Three short legs lift a plastic nest above the table of a robot cart, so that the arm can set gripper jaws down in it.

- The nest's underside is 112 mm above the table.
- The legs stand in one row, their axes at 0, 55 and 86 mm. Two of them are therefore only 31 mm apart.
- Over each axis the nest has a 9 mm hole for an M8 screw put in from above; 16 mm of the screw comes out below.
- At the foot, each leg is held to the table by a bought angle bracket, 28 mm wide. Its upright side takes an M6 screw 35 mm above the table.

The arm may press 100 N down and 50 N sideways. Coolant drips are normal. 180 a year. Customers move these nests about, so the bracket should be able to go on any side.

A bracket that may go on any side calls for a fixing in every face, so I take 30 × 30 mm slotted aluminium profile with an 8 mm slot in each. The bracket's screw then pulls on a slot nut, on whichever side is convenient and at any height, with nothing drilled. At 30 mm wide, the two closest legs still have 1 mm between them. No bracket fits between legs, though: it reaches 52 mm out, and the gaps are 1 and 25 mm. It can go on the front or back of any leg, and on the outer side of the two end ones.

Each leg is sawn square to 112 mm, since its length alone sets the nest's height. A round or square bar would need a cross hole and a thread for every bracket position.

The profile's centre hole is 6.8 mm, which is the tapping size for M8. The top therefore needs only a tap, run 20 mm deep for the 16 mm of screw. The lower end stays plain and rests on the table, so the 100 N goes straight down the leg and the bracket only steadies it.

The model, in CadQuery:

```python
"""Nest leg."""

import cadquery as cq

SLOT = [(4.1, 0), (4.1, 2.2), (8, 2.2), (8, 4.7), (4, 9)]  # half width, depth
LEG = 30
LEG_H = 112

left = [(-half, deep - LEG / 2) for half, deep in SLOT]
right = [(half, deep - LEG / 2) for half, deep in reversed(SLOT)]
slot = cq.Workplane("XY").polyline(left + right).close().extrude(LEG_H)

leg = (
    cq.Workplane("XY")
    .box(LEG, LEG, LEG_H, centered=(True, True, False))
    .edges("|Z")
    .chamfer(0.8)
)
for k in range(4):
    leg = leg.cut(slot.rotate((0, 0, 0), (0, 0, 1), 90 * k))

result = (
    leg.copyWorkplane(cq.Workplane("XY", origin=(0, 0, LEG_H)))
    .pushPoints([(0, 0)])
    .cboreHole(6.8, 8, 20)
)
```
